- Carries the two upper rollers of a scissor lift and ties the tops of the two inner arms together.
- Datum: the table's centreline.
- Arms: S355 plates 12.7 mm thick, inner faces 77 each side. Their holes can be cut to suit.
- Rollers: 24 wide, from 156.1 to 180.1 each side, with lined bushes of 20 mm bore. They turn on the axle.
- The deck tracks' webs stand 181.6 each side and hold the rollers in from outside. The axle mustn't touch them.
- Need: 1,500 a year.
- Load: 2.55 kN on each roller with the deck fully up; half as much again on test, without permanent set.

Each roller hangs well outside its arm, so bending decides the diameter. From the arm's outer face to the roller's middle is 78 mm, which gives 2.55 kN x 78 mm = 200 N·m.

- **Diameter 25:** 130 MPa at the rated load and 196 on test. A plain 20 mm bar, straight through the bushes, would see 382 MPa on test and yield, since S355 gives way at 345 in this thickness.
- **Material:** S355 bright bar, which can be welded into the arms and needs no turning along its middle.
- **Journals:** each end is turned to 19.95 mm for the bush. The shoulder stands 0.5 mm inside the roller and keeps it off the arm.
- **Length 357:** the ends stop 3 mm short of the tracks' webs.

Saw to length, turn both ends, weld, then coat with the journals masked.

CAD program (FreeCAD, mm):

```python
"""Top axle."""

import FreeCAD as App
import Part
from FreeCAD import Vector

T10 = 3.42
PLAY = 0.05  # running fits, off the shaft
TRACK_Y = 185
ROLLER_W = 24
ROLLER_GAP = 1.5
PIN_D = 20
TOP_AXLE_D = 25


def turned(*outline):
    """Revolved about z from (diameter, z) corners."""
    points = [Vector(d / 2, 0, z) for d, z in outline]
    profile = Part.Face(Part.makePolygon(points + points[:1]))
    return profile.revolve(Vector(0, 0, 0), Vector(0, 0, 1), 360)


def roller_y(web):
    """The inner face of a roller in a channel whose back stands at web."""
    return web - T10 - ROLLER_GAP - ROLLER_W


def journal(d, z):
    """The end of an axle that carries a roller, from its shoulder outward."""
    end = z + ROLLER_W - 1
    return [(d, z - 1), (d - 2, z), (PIN_D - PLAY, z), (PIN_D - PLAY, end - 1), (PIN_D - PLAY - 2, end), (0, end)]


end = journal(TOP_AXLE_D, roller_y(TRACK_Y) - 0.5)

result = turned(*[(d, -z) for d, z in reversed(end)], *end)
Part.show(result)
```
